A 2.5 kg battery stands upright in each mobile base and is changed from above, through a hatch, by someone who can't see its foot. We want one piece at each end of the battery that guides it down and holds it.

Datum: the middle of the battery's end face, at the floor; x points away from the battery. The battery is 77 mm wide, 167 mm tall and 181 mm long. The sheet floor is 2 mm thick, with 4 mm holes at x = 7, y = ±30 for 3.5 mm tapping screws from below. A hold-down bar lies across the tops of both pieces at 171 mm. Each end of it has one 3.5 mm tapping screw at x = 9, y = 0.

The hatch opening ends at x = 15.5 and y = ±61. Reckon with 3 g when the base hits a sill. 30 a year.

At 3 g the battery pushes with 2.5 x 9.81 x 3 = 74 N, so stiffness and easy loading count more than strength. The piece has a back wall, two side cheeks, a tall rib and screw bosses. Sintered PA12 makes that in one go without tooling.

The cheeks reach 14 mm along the battery and 100 mm up, with 0.8 mm of play on each side. Over their top 12 mm they open by 4.5 mm a side, and the top of the rib slopes back by the same amount. A battery that is lowered within 0.8 + 4.5 = 5.3 mm of its place therefore finds its way in. The hatch alone doesn't bring it that close: it leaves 61 - 38.5 = 22.5 mm on each side and 15.5 mm at each end. So the battery must be centred in the opening by eye; further off, it lands on a cheek or a rib and has to be slid across until it drops in.

The rib is 12 mm wide and runs to 171 mm, where a 14 mm deep pilot hole takes the bar's screw. Two 13 mm bosses at the foot take the floor screws. Above the cheeks the back wall narrows toward the rib, which saves powder where little load acts.

The model, in FreeCAD:

```python
"""Battery shoe."""

import FreeCAD as App
import Part
from FreeCAD import Vector

PILOT = {2.2: 1.8, 2.9: 2.3, 3.5: 2.8, 4.2: 3.3}                           # tapping screw: pilot hole
PILOT_L = 14


def grid(xs, ys):
    return [(x, y) for x in xs for y in ys]


def both(size):
    return (-size, size)


def mirrored(half):
    return [*half, *((-x, y) for x, y in reversed(half))]


BATTERY = (181, 77, 167)
SHOE_WALL = 3
SHOE_LAP = 14
SHOE_BOSS_X = 9
SHOE_SIDE, SHOE_SIDE_H, SHOE_LEAD = 6, 100, (4.5, 12)                      # the lead-in: across, down
SHOE_SCREWS = grid((7,), both(30))
BATTERY_PLAY = 0.8
BATTERY_GAP = 4
SHOE_H = BATTERY[2] + BATTERY_GAP


def prism(points, span, axis):
    """Extrudes an outline's points between two places on an axis, x or y."""
    start, length = span[0], span[1] - span[0]
    if axis == "x":
        corners = [Vector(start, y, z) for y, z in points]
        way = Vector(length, 0, 0)
    else:
        corners = [Vector(x, start, z) for x, z in points]
        way = Vector(0, length, 0)
    return Part.Face(Part.makePolygon(corners + corners[:1])).extrude(way)


def cylinders(d, span, at):
    return [Part.makeCylinder(d / 2, span[1] - span[0], Vector(x, y, span[0])) for x, y in at]


def rounded(x, y, z, radius):
    box = Part.makeBox(x[1] - x[0], y[1] - y[0], z[1] - z[0], Vector(x[0], y[0], z[0]))
    return box.makeFillet(radius, [e for e in box.Edges if e.BoundBox.ZLength > 1])


half, high, (lead, deep) = BATTERY[1] / 2 + BATTERY_PLAY, SHOE_H, SHOE_LEAD

shoe = prism(mirrored([(half + SHOE_SIDE, 0), (half + SHOE_SIDE, SHOE_SIDE_H), (6, high - deep)]),
             (-SHOE_LAP, SHOE_WALL), "x")
shoe = shoe.multiFuse([
    *cylinders(13, (0, 22), SHOE_SCREWS),
    rounded((0, SHOE_BOSS_X + 6), both(6), (0, high), 2),
]).removeSplitter()

shoe = shoe.cut(prism(mirrored([(half, 0), (half, SHOE_SIDE_H - deep), (half + lead, SHOE_SIDE_H)]),
                      (-SHOE_LAP, BATTERY_PLAY), "x"))
shoe = shoe.cut(prism([(-SHOE_LAP, SHOE_SIDE_H), (BATTERY_PLAY, SHOE_SIDE_H), (BATTERY_PLAY, high - deep),
                       (BATTERY_PLAY + lead, high), (-SHOE_LAP, high)], both(half + SHOE_SIDE), "y"))
holes = [
    *cylinders(PILOT[3.5], (0, 17), SHOE_SCREWS),
    *cylinders(PILOT[3.5], (high - PILOT_L, high), [(SHOE_BOSS_X, 0)]),
]
for hole in holes:
    shoe = shoe.cut(hole)

result = shoe.removeSplitter()
Part.show(result)
```
